Needed: 400 a year, two in each rail axis.

- Carries a small end-switch circuit board on the floor of an aluminium rail's channel, and fixes its place along the rail.
- Datum: middle line of a slot in that floor; the board's origin lies on it.
- Board: x = -42 to 10, y = -9.5 to 6.5, with 3.2 mm screw holes at x = -27 and 6, y = 0.
- Solder pins stand 1 mm out below the board: three switch pins in a row along x, 5.08 apart, centred at (-7, -5), and three socket pins along y, 2 apart, centred at (-35.5, -4.5).
- Channel's wall at y = -10. A moving part passes at y = 7.5, 2.3 above the floor.
- Slot throat 6.2, for M3 nuts; slot 6.3 deep, with a 4 mm hole in its bottom at x = -14.
- The switch's lever is pressed lightly. Anodised metal below, 5 V above.
- The switch trips 8 mm before the rail's carriage meets its bumper; the carriage stops in 4.

The holder keeps live pins off the aluminium and puts the switch where it belongs. It is a 2.2 mm plate of sintered PA12 with the board's own outline, which leaves 0.5 mm to the wall and 1 mm to the passing part.

Two openings, 14.8 x 4 mm and 5 x 7 mm, let the solder pins hang free. At 2.2 mm thickness the pins end 1.2 mm above the rail. Everywhere else the board is supported, so pressing in a plug doesn't bend it.

The board's two M3 screws pass through 3.4 mm holes into the slot nuts and clamp both pieces. They could slide along the slot, so a printed peg does the locating: its body keys in the throat and its 3.6 mm tip enters the 4 mm hole. That leaves the holder 0.4 mm of play along the rail. The board has another 0.6 mm on the holder, 0.2 in its own 3.2 mm screw holes and 0.4 in the holder's, so the switch can sit up to 0.5 mm off either way. The carriage has 4 mm to spare when it stops, so this is close enough.

CAD program (FreeCAD, mm):

```python
"""Switch holder."""

import FreeCAD as App
import Part
from FreeCAD import Vector

LEAD_IN = 0.3
M3_CLEAR = 3.4
SLOT_THROAT = 6.2
SLOT_DEPTH = 6.3
PEG_HOLE, PEG_PLAY, PEG_L = 4, 0.4, 8.5  # holes in the slots' bottoms, which place the printed pieces along the rail
BOARD_X = (-42, 10)
BOARD_Y = (-9.5, 6.5)
BOARD_SCREWS = (-27, 6)
HOLDER_T = 2.2
HOLDER_PEG = -14
SWITCH_AT = (-7, -5)
SWITCH_BODY = (12.8, 5.8, 6.5)
SOCKET_AT = (-35.5, -4.5)


def turned(profile):
    """A solid of revolution about z from its (radius, z) corners."""
    points = [Vector(r, 0, z) for r, z in profile]
    face = Part.Face(Part.makePolygon(points + points[:1]))
    return face.revolve(Vector(0, 0, 0), Vector(0, 0, 1), 360)


def slot_peg():
    """Keys a printed piece in a slot, and its tip in the hole at the slot's bottom; the rail's face is z = 0."""
    key, tip, shoulder = (SLOT_THROAT - 0.6) / 2, (PEG_HOLE - PEG_PLAY) / 2, 0.8 - SLOT_DEPTH
    return turned([(0, 0), (0, -PEG_L), (tip - 2 * LEAD_IN, -PEG_L), (tip, 2 * LEAD_IN - PEG_L), (tip, shoulder), (key - 2 * LEAD_IN, shoulder), (key, shoulder + 2 * LEAD_IN), (key, 0)])


def rounded_plate(center, length, width, radius):
    """A plate of the holder's thickness on z = 0, with rounded upright edges."""
    x, y = center
    box = Part.makeBox(length, width, HOLDER_T, Vector(x - length / 2, y - width / 2, 0))
    upright = [e for e in box.Edges if abs(e.Vertexes[0].Z - e.Vertexes[1].Z) > HOLDER_T / 2]
    return box.makeFillet(radius, upright)


peg = slot_peg()
holder = rounded_plate((sum(BOARD_X) / 2, sum(BOARD_Y) / 2), BOARD_X[1] - BOARD_X[0], BOARD_Y[1] - BOARD_Y[0], 1)
holder = holder.cut(rounded_plate(SWITCH_AT, SWITCH_BODY[0] + 2, 4, 1))
holder = holder.cut(rounded_plate(SOCKET_AT, 5, 7, 1))
for x in BOARD_SCREWS:
    holder = holder.cut(Part.makeCylinder(M3_CLEAR / 2, HOLDER_T, Vector(x, 0, 0)))
holder = holder.fuse(peg.translated(Vector(HOLDER_PEG, 0, 0))).removeSplitter()

result = holder
Part.show(result)
```
